Two LC fibre plugs, 6.25 mm apart, must be joined and released together by one finger with under 15 N, yet come apart without tools so that they can be swapped; half a million joining parts are needed yearly, in V-0 plastic. Measured from the plugs' nose faces and axes, each plug offers a 4.47 mm square body to 18.7 mm, a stop at 14.2 mm, and side recesses 1.7 mm long, 1.2 mm high and 0.45 mm deep, centred at 16.1 mm and 0.8 mm up; 5.1 mm boots start at 19.6 mm. The latch tails, 2.3 mm wide, end at 13.1 mm with their tops 6.4 mm up, and must be pushed down 2.9 mm without entering the port's first 12.1 mm; the 1.8 mm cords, in 2.5 mm shrink tube as far as 62 mm, have to leave sideways, and the next pair is 14 mm away.

One springy piece can do both jobs, so the clip and its trigger are moulded together in V-0 polyamide 6. Two square pockets with 0.05 mm play a side hold the plugs, and 0.7 mm outer walls keep the clip to 12.2 mm wide.

The trigger is an arch 0.46 mm thick and 10 mm wide, bent at 3 mm radius to spread the strain, which I estimate at about 3% when pressed. Its tip lies over both latch tails, at 12.6 mm free and never ahead of about 12.15 mm when pressed, so it stays out of the port. Cutting away the middle wall under the roof lets the roof bend too. Three small ribs give grip, and a heel below takes the other finger.

A 0.35 mm barb on each outer wall snaps 0.3 mm deep into a recess. The boots are wider than the pockets, so they are first slid well back along the cords; then the barb's 45° back lets a firm pull take the clip off, and 2.1 mm side slits let the cords out, springing open where the shrink tube is. The mould's halves form slits and trigger from the sides.

CAD program (FreeCAD, mm):

```python
"""Duplex clip."""

from math import radians, sqrt, tan
import FreeCAD as App
import Part
from FreeCAD import Vector

PITCH = 6.25
FRAME = 4.47
FRAME_R = 0.4
HALF = FRAME / 2
PLAY = 0.05
DRAFT = 0.5
EDGE_R = 0.3
LUG_END = 14.2
BARB_LAND = 0.2
RECESS_X, RECESS_L, RECESS_Z, RECESS_H = 16.1, 1.7, 0.8, 1.2
CLIP_END, CLIP_WALL, CLIP_R = 19.5, 0.7, 0.9
SLIT_TOP, SLIT_H, HEEL_L, HEEL_H = 0.2, 2.1, 1.4, 0.4
TRIGGER_W, TRIGGER_TIP = 10, (12.8, 6.75)  # pressed or free, it stays behind the 12.1 that an LC port takes
TRIGGER_ROOT, TRIGGER_R = 18.9, 3
TRIGGER_T, TRIGGER_DRAFT, RIBS, RIB_PITCH, RIB_R = 0.46, 0.2, 3, 0.75, 0.15
CLIP_BARB, CLIP_BARB_BACK = 0.3, 45  # the sloped back lets a firm pull take the clip off
RELIEF_H = 2  # a gap over the middle wall lets the roof bend with the trigger
CLIP_TOP = HALF + PLAY + CLIP_WALL
CLIP_W, CLIP_CATCH = PITCH + 2 * CLIP_TOP, RECESS_X + RECESS_L / 2 - CLIP_BARB - PLAY


def clip_pockets():
    """A square pocket for each rear body, less the barb on its outer lip, and the gap between them under the trigger."""
    wall = PITCH / 2 + HALF + PLAY
    crest = wall - PLAY - CLIP_BARB
    foot = CLIP_CATCH + (wall - crest) / tan(radians(CLIP_BARB_BACK))
    barb_h = RECESS_H - 4 * PLAY
    outline = [
        Vector(x, y, RECESS_Z - barb_h / 2)
        for x, y in [
            (RECESS_X - RECESS_L / 2, wall),
            (CLIP_CATCH - BARB_LAND, crest),
            (CLIP_CATCH, crest),
            (foot, wall),
        ]
    ]
    barb = Part.Face(Part.makePolygon(outline + outline[:1])).extrude(Vector(0, 0, barb_h))
    relief = Part.makeBox(
        CLIP_END - CLIP_CATCH, PITCH, RELIEF_H, Vector(CLIP_CATCH, -PITCH / 2, HALF + PLAY - RELIEF_H)
    )
    side = FRAME + 2 * PLAY
    pocket = Part.makeBox(CLIP_END - LUG_END, side, side, Vector(LUG_END, (PITCH - side) / 2, -side / 2))
    pocket = pocket.makeFillet(FRAME_R, [e for e in pocket.Edges if e.BoundBox.XLength > 1])
    pocket = pocket.cut(barb)
    return pocket.multiFuse([pocket.mirror(Vector(0, 0, 0), Vector(0, 1, 0)), relief]).removeSplitter()


def line(y, start, end):
    """A straight edge between two (x, z) points at y."""
    return Part.LineSegment(Vector(start[0], y, start[1]), Vector(end[0], y, end[1])).toShape()


def arc(y, start, mid, end):
    """An arc through three (x, z) points at y."""
    return Part.Arc(*[Vector(x, y, z) for x, z in (start, mid, end)]).toShape()


def arch(y, thickness):
    """The outline of the trigger at y."""
    t = thickness / 2
    outer_r, inner_r = TRIGGER_R + t, TRIGGER_R - t
    tip_x, tip_z = TRIGGER_TIP
    bend_x, bend_z = TRIGGER_ROOT - TRIGGER_R, tip_z - TRIGGER_R
    root_z = CLIP_TOP - EDGE_R
    k = sqrt(0.5)
    tip_top, tip_bottom = (tip_x, tip_z + t), (tip_x, tip_z - t)
    bend_top, bend_bottom = (bend_x, tip_z + t), (bend_x, tip_z - t)
    back_top, front_top = (TRIGGER_ROOT + t, bend_z), (TRIGGER_ROOT - t, bend_z)
    back_root, front_root = (TRIGGER_ROOT + t, root_z), (TRIGGER_ROOT - t, root_z)
    return Part.Wire(
        [
            line(y, tip_top, bend_top),
            arc(y, bend_top, (bend_x + k * outer_r, bend_z + k * outer_r), back_top),
            line(y, back_top, back_root),
            arc(y, back_root, (TRIGGER_ROOT, root_z - t), front_root),
            line(y, front_root, front_top),
            arc(y, front_top, (bend_x + k * inner_r, bend_z + k * inner_r), bend_bottom),
            line(y, bend_bottom, tip_bottom),
            arc(y, tip_bottom, (tip_x - t, tip_z), tip_top),
        ]
    )


def heel(y, length, height):
    """The outline of the heel at y."""
    x, z, r = CLIP_END - HEEL_L / 2 - EDGE_R, -CLIP_TOP, height / 2
    x0, x1 = x - length / 2 + r, x + length / 2 - r
    return Part.Wire(
        [
            line(y, (x0, z + r), (x1, z + r)),
            arc(y, (x1, z + r), (x1 + r, z), (x1, z - r)),
            line(y, (x1, z - r), (x0, z - r)),
            arc(y, (x0, z - r), (x0 - r, z), (x0, z + r)),
        ]
    )


middle = (LUG_END + CLIP_END) / 2

# One half of the clip, from the middle plane out
inset = CLIP_W / 2 * tan(radians(DRAFT))
clip = Part.makeWedge(
    LUG_END + inset, -CLIP_W / 2, -CLIP_TOP + inset, -CLIP_TOP, LUG_END,
    CLIP_END - inset, 0, CLIP_TOP - inset, CLIP_TOP, CLIP_END,
)
clip = clip.makeFillet(
    CLIP_R,
    [e for e in clip.Edges if e.BoundBox.YMax < -CLIP_W / 2 + PLAY and e.BoundBox.XLength > 1],
)

# The trigger: a thin arch that bends, ribbed at its tip; a heel below for the other finger
narrowing = TRIGGER_W * tan(radians(TRIGGER_DRAFT))
half_trigger = Part.makeLoft([arch(0, TRIGGER_T), arch(-TRIGGER_W / 2, TRIGGER_T - narrowing)], True, True)
half_heel = Part.makeLoft(
    [heel(0, HEEL_L, 2 * HEEL_H), heel(-TRIGGER_W / 2, HEEL_L - narrowing, 2 * HEEL_H - narrowing)], True, True
)
clip = clip.fuse(half_trigger).removeSplitter().fuse(half_heel).removeSplitter()
root_edges = [
    e
    for e in clip.Edges
    if e.Length > PITCH / 2
    and abs(e.CenterOfMass.x - TRIGGER_ROOT) < TRIGGER_T
    and CLIP_TOP - PLAY < e.CenterOfMass.z < CLIP_TOP
]
clip = clip.makeFillet(EDGE_R, root_edges)
clip = clip.fuse(clip.mirror(Vector(0, 0, 0), Vector(0, 1, 0))).removeSplitter()
ribs = [
    Part.makeCylinder(
        RIB_R + PLAY,
        TRIGGER_W,
        Vector(TRIGGER_TIP[0] + (n + 0.5) * RIB_PITCH, -TRIGGER_W / 2, TRIGGER_TIP[1] + TRIGGER_T / 2 - PLAY),
        Vector(0, 1, 0),
    )
    for n in range(RIBS)
]
clip = clip.multiFuse(ribs).removeSplitter().cut(clip_pockets())

# Side slits, through which the cords pass; the jaws spring open enough for a shrink tube
slit_w = 2 * (CLIP_WALL + FRAME_R)
for y in (-CLIP_W / 2, CLIP_W / 2):
    slit = Part.makeBox(
        CLIP_END, slit_w, SLIT_H, Vector(middle - CLIP_END / 2, y - slit_w / 2, SLIT_TOP - SLIT_H)
    )
    clip = clip.cut(slit)

result = clip.removeSplitter()
Part.show(result)
```
